Close the outer end of a small air cylinder, let air in, and hold the screw that limits its piston. Datum is the tube's end, outward positive.

The tube is 19.05 inside and 20.83 outside, with an inward bead of radius 1.89, 17.95 across inside, 1.8 before its end. The 1/4-28 screw runs on the axis and goes in from the inside. It has a pad 11 across and 2 thick, then a plain shank 5.75 across and 1.4 long. The pad's inner face normally stands at −6.5, and must be able to back out to −5. Outside, a jam nut 11.1 across flats presses a steel ring onto a nitrile ring of 5 × 8 × 2, which must seal the thread. Air comes through a #10-32 fitting from the side, its stud 4.5 long, and must reach the piston at any setting. Pressure is 10.3 bar; the screw pushes outward with 294 N.

The cap is a turned piece of 6061, 22.2 across and 10.2 thick outside the tube, anodised. A 19.0 spigot 5 long enters the tube, with a groove for its bead.

A 13 mm pocket, 2 deep, in the spigot lets the pad back out until it seats at −5. Behind it a 6.5 clearance takes the unthreaded shank. At the outer face the nitrile ring lies in a pocket 8.5 across and only 1.8 deep. The ring overfills it, so the nut forces rubber into the thread.

There is little depth for the port. Drilling it through to the screw's hole lets the tap run 6 deep, enough for the 4.5 stud. It breaks in below the nitrile ring, so that seal still holds the air. A 2 mm hole at radius 5.2 takes the air from the port to the piston. It reaches 6.2 from the axis, so the 11 mm pad never covers it fully.

The part in build123d (millimetres):

```python
"""End cap."""

from math import radians, tan
from build123d import *

INCH = 25.4
UNF_10 = (4.83, INCH / 32, 4.05)  # #10-32, air port
UNF_QUARTER = (6.35, INCH / 28, 5.45)  # 1/4-28, adjusters
DRILL_POINT = 140
LEAD_IN = 0.3
BORE = 19.05  # 3/4 inch
TUBE_D = 20.83  # 0.82 inch
WALL = (TUBE_D - BORE) / 2
ROLL_AT, ROLL_DEPTH, ROLL_R = 1.8, 0.55, 1  # the rolled groove, from the tube's end
BEAD_R = ROLL_R + WALL
ROLL_CENTRE = TUBE_D / 2 - ROLL_DEPTH + ROLL_R
SPIGOT_D, SPIGOT_L, SPIGOT_CHAMFER = 19, 5, 0.5
RIM_CHAMFER = 0.4
SPOT_D = 8.3
CAP_D, CAP_T, CAP_CHAMFER, CAP_PORT_AT, CAP_SPOT_DEPTH = 22.2, 10.2, 0.7, 4.7, 0.85
CAP_PORT_THREAD = 6  # less the tap's lead, full thread for a #10-32 fitting with a stud of 4.5
CAP_PORT_DEPTH = 8.6  # drilled through to the adjuster's hole, on the air's side of the thread seal
AIRWAY_D, AIRWAY_R = 2, 5.2  # from the port to the stop piston
THREAD_SEAL_D = 8.5
THREAD_SEAL_POCKET = 1.8  # the ring overfills it, so that the nut forces rubber down to the thread's root
PAD_POCKET_D, PAD_POCKET = 13, 2
SHANK_WAY_D, SHANK_WAY = 6.5, 4  # clears the shank until the pad seats
BASE = (Align.CENTER, Align.CENTER, Align.MIN)
TOP = (Align.CENTER, Align.CENTER, Align.MAX)


def rims(part, d):
    """The circular edges of diameter d."""
    return part.edges().filter_by(GeomType.CIRCLE).filter_by(lambda e: abs(2 * e.radius - d) < 1e-4)


def point_length(d):
    return d / 2 / tan(radians(DRILL_POINT / 2))


def drilled(d, depth, thread_d=0, thread_depth=0, flat=False):
    """The room of a blind hole, mouth on z = 0, down -z, with its thread at the major diameter."""
    with BuildPart(mode=Mode.PRIVATE) as hole:
        Cylinder(d / 2, depth, align=TOP)
        if not flat:
            with Locations((0, 0, -depth)):
                Cone(0, d / 2, point_length(d), align=TOP)
        if thread_d:
            Cylinder(thread_d / 2, thread_depth, align=TOP)
    return hole.part


def roll_groove():
    """The room in a spigot that the tube is rolled into; the shoulder is on z = 0."""
    with BuildPart(mode=Mode.PRIVATE) as groove:
        with BuildSketch(Plane.XZ) as section:
            with Locations((ROLL_CENTRE, -ROLL_AT)):
                Circle(BEAD_R)
            Rectangle(SPIGOT_D + 0.2, 4 * SPIGOT_L, mode=Mode.INTERSECT)
        revolve(section.sketch, Axis.Z)
    return groove.part


with BuildPart() as cap:
    Cylinder(SPIGOT_D / 2, SPIGOT_L, align=TOP)
    Cylinder(CAP_D / 2, CAP_T, align=BASE)
    chamfer(rims(cap, CAP_D).sort_by(Axis.Z)[0], CAP_CHAMFER)
    chamfer(rims(cap, CAP_D).sort_by(Axis.Z)[-1], RIM_CHAMFER)
    chamfer(rims(cap, SPIGOT_D).sort_by(Axis.Z)[0], SPIGOT_CHAMFER)
    add(roll_groove(), mode=Mode.SUBTRACT)
    with Locations((0, 0, CAP_T)):
        Hole(THREAD_SEAL_D / 2, THREAD_SEAL_POCKET)
        Hole(UNF_QUARTER[0] / 2)
    chamfer(rims(cap, THREAD_SEAL_D).sort_by(Axis.Z)[-1], LEAD_IN)
    with Locations((0, 0, -SPIGOT_L)):
        Cylinder(PAD_POCKET_D / 2, PAD_POCKET, align=BASE, mode=Mode.SUBTRACT)
        Cylinder(SHANK_WAY_D / 2, SHANK_WAY, align=BASE, mode=Mode.SUBTRACT)

    # Auxiliary port, #10-32 UNF, and its airway past the adjuster
    with Locations(Plane((CAP_D / 2 - CAP_SPOT_DEPTH, 0, CAP_PORT_AT), z_dir=(1, 0, 0))):
        Cylinder(SPOT_D / 2, CAP_SPOT_DEPTH, align=BASE, mode=Mode.SUBTRACT)
        add(drilled(UNF_10[2], CAP_PORT_DEPTH, UNF_10[0], CAP_PORT_THREAD, flat=True), mode=Mode.SUBTRACT)
    with Locations(Plane((AIRWAY_R, 0, -SPIGOT_L), z_dir=(0, 0, -1))):
        add(drilled(AIRWAY_D, SPIGOT_L + CAP_PORT_AT), mode=Mode.SUBTRACT)

result = cap.part
```
